We need the centre piece of the folding stand for a portable solar tracker. It joins four legs to the fixed pan that carries the turning head. Measure from the yaw axis and the ground, with x along the first leg; all but the level repeats every 90°.

- **Leg:** 36 mm square with 8 mm chamfers, on an 8 mm pin at x 70, y −52, height 132.5. Spread, it falls 8° outward; it folds 88° downward and must stop at both ends. A 6 mm lock pin crosses it 80 mm from the pivot.
- **Pan:** underside at 177 mm, 6.6 mm holes at (53, −62) and (97, −62). Its 36 mm middle boss ends at 162, with a 19.8 mm spigot 3 mm longer.
- **Spirit level:** a 12 mm block, 148 mm up.

In wind one foot pushes up with 550 N, 726 mm out. It stands in rain. We build 2,000 a year.

The hub has to let four legs fold past each other, stop them at both ends and carry the pan. Die-cast A380 forms the channels, stops and pads in one piece.

Each arm is a channel open downward, 53 mm wide with 2.5 mm walls. When the leg is spread, its upper chamfers lie in two arches, one at the mouth and one in a rib behind it. When folded, it lies against the edge of an inner wall.

The mouth is 91 mm from the pivot, so the foot's load puts 550 x 565 / 91 = 3,400 N on the pivot pin. The walls are 5 mm thick there, which gives 3,400 / (2 x 8 x 5) = 43 MPa. The pin holes are reamed in line.

Pads rise 15 mm above the deck to meet the pan. Their M6 holes are drilled through, so they drain. A 20.2 mm hole in the deck centres the pan's spigot.

CAD program (CadQuery, mm):

```python
"""Hub, drawn from its underside (z = 0), which stands 95 mm above the ground."""

from math import cos, radians, sin, tan
import cadquery as cq

CAST_BLEND = 1
LEAD_IN = 0.5  # chamfer at the mouth of a seat
LEG_TURNS = (0, 90, 180, 270)
LEG_OFFSET = 52  # the legs stand as a pinwheel and fold past each other
LEG_PIVOT_X, LEG_PIVOT_Z = 70, 132.5
LEG_SLOPE, LEG_FOLD = 8, 88
LEG_SIZE = 36
LEG_CHAMFER = 8
LEG_PIN_D = 8
LOCK_PIN_AT = 80
LOCK_PIN_D = 6
LOCK_HOLE_D = LOCK_PIN_D + 0.2
HUB_Z, HUB_DECK, HUB_PAD, HUB_REACH, HUB_WIDTH, HUB_WALL = 95, 67, 82, 163.5, 53, 2.5
HUB_PAD_X, HUB_PAD_Y, HUB_ROOF, HUB_DRAFT = (47, 103), (-77, -47), 59.5, 1
HUB_NUBS, HUB_NUB_ROWS, HUB_MOUTH = (118, 137, 155), (-LEG_OFFSET - 14, -LEG_OFFSET + 14), 5
PAD_SCREWS = [(53, -62), (97, -62)]
SPIGOT_HOLE_D = 20.2  # centres the pan on the hub
PITCH = {2: 0.4, 3: 0.5, 4: 0.7, 5: 0.8, 6: 1, 8: 1.25}  # ISO 261 coarse


def turned(point, angle):
    a = radians(angle)
    return (point[0] * cos(a) - point[1] * sin(a), point[0] * sin(a) + point[1] * cos(a))


PAN_SCREWS = [turned(p, a) for a in LEG_TURNS for p in PAD_SCREWS]
SIDES = (1, -1)  # right, left
LEG = cq.Location((LEG_PIVOT_X, -LEG_OFFSET, LEG_PIVOT_Z - HUB_Z), (0, 1, 0), LEG_SLOPE)
CENTRE = [(0, 0)]


def outline(*corners):
    """A polygon; a third number rounds that corner."""
    points = [cq.Vector(c[0], c[1], 0) for c in corners]
    sketch = cq.Sketch().face(cq.Wire.makePolygon(points, close=True))
    for c in corners:
        if len(c) > 2 and c[2] > 0:
            nearest = cq.selectors.NearestToPointSelector((c[0], c[1], 0))
            sketch = sketch.reset().vertices(nearest).fillet(c[2])
    return sketch.reset()


def symmetric(*corners):
    """An outline from its right half."""
    return outline(*corners, *[(-c[0], *c[1:]) for c in reversed(corners)])


def slab(x0, x1, y0, y1, r=0):
    return outline((x0, y0, r), (x1, y0, r), (x1, y1, r), (x0, y1, r))


def pads(width, height, at=CENTRE, r=0):
    sketch = cq.Sketch().push(at).rect(width, height).reset()
    return sketch.vertices().fillet(r).reset() if r else sketch


def strokes(width, lines):
    """Round-ended ribs along x from point to point."""
    sketch = cq.Sketch()
    for a, b in lines:
        sketch = sketch.push([((a[0] + b[0]) / 2, a[1])]).slot(b[0] - a[0], width).reset()
    return sketch


def pull(sketch, start, end, taper=0, on="XY"):
    """Extrudes a sketch from start to end along the plane's normal; the taper is its draft toward the end."""
    if taper and end < start:
        return pull(sketch, -start, -end, taper).mirror("XY")
    return cq.Workplane(on).workplane(offset=start).placeSketch(sketch).extrude(end - start, taper=taper)


def inset(corners, d):
    """The corners of an anticlockwise outline after its walls have moved in by d; the radii follow."""
    moved = []
    for i, (x, y, *radius) in enumerate(corners):
        before, after = corners[i - 1], corners[(i + 1) % len(corners)]
        one = cq.Vector(x - before[0], y - before[1], 0).normalized()
        other = cq.Vector(after[0] - x, after[1] - y, 0).normalized()
        step = d / (1 + one.dot(other))
        grown = -d if one.cross(other).z > 0 else d
        moved.append((x - step * (one.y + other.y), y + step * (one.x + other.x), *[r + grown for r in radius]))
    return moved


def drafted(corners, start, end, taper):
    """A drafted prism on an outline with inside corners."""
    far = inset(corners, abs(end - start) * tan(radians(taper)))
    return (
        cq.Workplane()
        .placeSketch(
            outline(*corners).moved(cq.Location((0, 0, start))),
            outline(*far).moved(cq.Location((0, 0, end))),
        )
        .loft(ruled=True)
    )


def creases(body, where, hollow):
    """The sharp edges of a body: its inside corners, or its outside ones."""
    found = []
    for solid in body.solids().vals():
        for edge in solid.Edges():
            if not where(edge):
                continue
            walls = edge.ancestors(solid, "Face").Faces()
            if len(walls) != 2:
                continue
            middle = edge.positionAt(0.5)
            one, other = [wall.normalAt(middle).normalized() for wall in walls]
            # beside an inside corner, a step out of one wall and into the other stays in the material
            if one.cross(other).Length > 0.2 and solid.isInside(middle + (one - other) * 0.01) == hollow:
                found.append(edge)
    return found


def blend(body, r=CAST_BLEND, where=lambda edge: True, hollow=True):
    """Fillets the inside corners so far; on a core, which is subtracted later, the outside ones."""
    return body.newObject(creases(body, where, hollow)).fillet(r)


def blend_ribs(body, floor, r=CAST_BLEND, hollow=True):
    """Fillets where ribs meet walls and bosses, then all of them into their floor."""
    body = blend(body, 1.5 * r, lambda edge: abs(edge.tangentAt(0.5).z) > 0.8, hollow)
    return blend(body, r, lambda edge: abs(edge.positionAt(0.5).z - floor) < 0.01, hollow)


def around(body):
    """The body in each arm of the pinwheel."""
    return [body.rotate((0, 0, 0), (0, 0, 1), a) for a in LEG_TURNS]


def hub_plan():
    inner = HUB_WIDTH / 2 - LEG_OFFSET
    arm = [(inner, inner - HUB_WIDTH), (HUB_REACH, inner - HUB_WIDTH), (HUB_REACH, inner)]
    return [(*turned(corner, a), 2) for a in LEG_TURNS for corner in arm]


def hub_roof(x):
    """Height of an arm's roof, which falls with the leg."""
    return HUB_ROOF - (x - HUB_PAD_X[1]) * tan(radians(LEG_SLOPE))


def hub_rooms():
    """What one arm of the pinwheel lacks: the leg's channel and mouth, the bay with its window, and the slope of its roof."""
    outer, inner = -LEG_OFFSET - HUB_WIDTH / 2, -LEG_OFFSET + HUB_WIDTH / 2
    past, half = radians(LEG_SLOPE + LEG_FOLD - 90), LEG_SIZE / 2
    stop = LEG_PIVOT_X - (half + (LEG_PIVOT_Z - HUB_Z) * sin(past)) / cos(past)  # the folded leg lies against the edge of this wall
    ceiling, step = HUB_DECK - HUB_WALL, HUB_PAD_X[1]
    cheeks = pads(13, 12, [(LEG_PIVOT_X, -LEG_OFFSET + s * 27.5) for s in SIDES], 0.5)  # seats of the pivot pin
    guides = pads(1.8, 12, [(LEG_PIVOT_X + 15, -LEG_OFFSET + s * 25.3) for s in SIDES], 0.6)  # keep the leg in the middle

    vee = [(inner - 3, outer + 21), (18, inner - 14), (stop + 1, outer + 21)]
    bay = pull(slab(inner - 0.9, stop - 1.6, outer + HUB_WALL, inner - 2.1), 0, ceiling, HUB_DRAFT)
    bay = bay.cut(drafted([*vee, *[(x, y + 4) for x, y in reversed(vee)]], ceiling, 0, HUB_DRAFT))

    channel = (
        pull(slab(stop, HUB_REACH - HUB_MOUTH, outer + HUB_WALL, inner - HUB_WALL), 0, ceiling, HUB_DRAFT)
        .cut(pull(cheeks, 0, ceiling, -HUB_DRAFT))
        .cut(pull(guides, 0, ceiling, -HUB_DRAFT))
    )
    under_roof = outline((step - HUB_WALL, hub_roof(step) - HUB_WALL, 6), (170, hub_roof(170) - HUB_WALL), (170, 70), (step - HUB_WALL - 1, 70))
    channel = channel.cut(pull(under_roof, 0, 90, on="XZ"))
    channel = channel.cut(pull(pads(4.6, HUB_WIDTH, [(sum(HUB_NUBS[1:]) / 2, -LEG_OFFSET)]), ceiling, 33, HUB_DRAFT))

    rooms = blend(bay.union(channel), where=lambda edge: edge.positionAt(0.5).z > 0.1, hollow=False)
    window = outline((inner + 3, -1), (41, -1), (40, 35, 1.5), (inner + 4, 35, 1.5))
    rooms = rooms.union(pull(window, -outer - 5, -outer + 1, on="XZ"))
    # the mouth and a rib behind it are two arches, which stop the spread leg on its chamfers
    arch = symmetric((half + 1.8, -40), (half + 0.7, half - LEG_CHAMFER - 0.7, 1.5), (half - LEG_CHAMFER - 0.7, half + 0.7, 1.5))
    rooms = rooms.union(cq.Workplane(obj=pull(arch, 66, 105, on="YZ").val().moved(LEG)))
    over_roof = outline((step, hub_roof(step), 8), (170, hub_roof(170)), (170, 70), (step - 0.3, 70))
    return rooms.union(pull(over_roof, 0, 90, on="XZ"))


def hub_pad():
    """An arm's pad for the pan on a piece of the deck, cored from above beside its two bosses."""
    (start, end), row = HUB_PAD_X, PAD_SCREWS[0][1]
    bosses = [strokes(10, [((start, row), PAD_SCREWS[0]), (PAD_SCREWS[1], (end, row))]), strokes(2.5, [PAD_SCREWS])]
    pockets = pull(slab(start + 2.5, end - 2.8, HUB_PAD_Y[0] + 2.5, HUB_PAD_Y[1] - 2.5), HUB_PAD, HUB_DECK, 2.5)
    for boss in bosses:
        pockets = pockets.cut(pull(boss, HUB_PAD, HUB_DECK, -2.5))
    pockets = blend_ribs(pockets, HUB_DECK, hollow=False)

    deck = pull(slab(start - 2, end + 2, HUB_PAD_Y[0] - 2, HUB_PAD_Y[1] + 2), HUB_DECK - 1, HUB_DECK)
    pad = deck.union(pull(slab(start, end - 0.3, *HUB_PAD_Y, 3), HUB_DECK, HUB_PAD, 1.5))
    return blend(pad).cut(pockets)


def on_roof(edge):
    middle = edge.positionAt(0.5)
    return max(abs(middle.x), abs(middle.y)) > HUB_NUBS[0] - 5 and middle.z > hub_roof(HUB_REACH)


def hub_casting():
    rooms, pad, well = hub_rooms(), hub_pad(), 2 * LEG_OFFSET - HUB_WIDTH + 1

    body = pull(pads(2 * HUB_REACH + 2, 2 * HUB_REACH + 2), 0, HUB_DECK)
    for one in around(pad):
        body = body.union(one)
    body = body.intersect(drafted(hub_plan(), 0, HUB_PAD, HUB_DRAFT))
    for one in around(rooms):
        body = body.cut(one)

    for x in HUB_NUBS:
        nubs = pull(pads(7.5, 15, [(x, y) for y in HUB_NUB_ROWS], 2), hub_roof(x) - 1, hub_roof(x) + 7, 4)
        for one in around(nubs):
            body = body.union(one)
    body = blend(body, where=on_roof)
    for x in HUB_NUBS:
        hollows = pull(pads(3.8, 11, [(x, y) for y in HUB_NUB_ROWS], 1.6), hub_roof(x) - 4, hub_roof(x) + 4.5, 4)
        hollows = hollows.faces(">Z").edges().fillet(0.8)
        for one in around(hollows):
            body = body.cut(one)

    core = pull(pads(well, well, r=3), 0, HUB_DECK - HUB_WALL, HUB_DRAFT)
    return body.cut(core.faces(">Z").edges().fillet(CAST_BLEND))


hub = hub_casting()

# threads for the pan
screws = cq.Workplane("XY", origin=(0, 0, HUB_PAD)).pushPoints(PAN_SCREWS)
hub = hub.cut(screws.circle(6 / 2).extrude(-12.5))
hub = hub.cut(screws.circle((6 - PITCH[6]) / 2).extrude(HUB_DECK - HUB_WALL - HUB_PAD))  # drilled through, so that they drain

# seat of the spigot, with a lead-in at its mouth
seat = (
    cq.Workplane("XZ")
    .polyline(
        [
            (0, HUB_DECK),
            (SPIGOT_HOLE_D / 2 + LEAD_IN, HUB_DECK),
            (SPIGOT_HOLE_D / 2, HUB_DECK - LEAD_IN),
            (SPIGOT_HOLE_D / 2, HUB_DECK - HUB_WALL),
            (0, HUB_DECK - HUB_WALL),
        ]
    )
    .close()
    .revolve(360, (0, 0, 0), (0, 1, 0))
)
hub = hub.cut(seat)

# pivot and lock pins of the legs
pivot = cq.Workplane("XZ").circle(LEG_PIN_D / 2).extrude(32, both=True)
lock = cq.Workplane("XZ").center(LOCK_PIN_AT, 0).circle(LOCK_HOLE_D / 2).extrude(30, both=True)
for pin in (pivot, lock):
    for one in around(cq.Workplane(obj=pin.val().moved(LEG))):
        hub = hub.cut(one)

result = hub
```
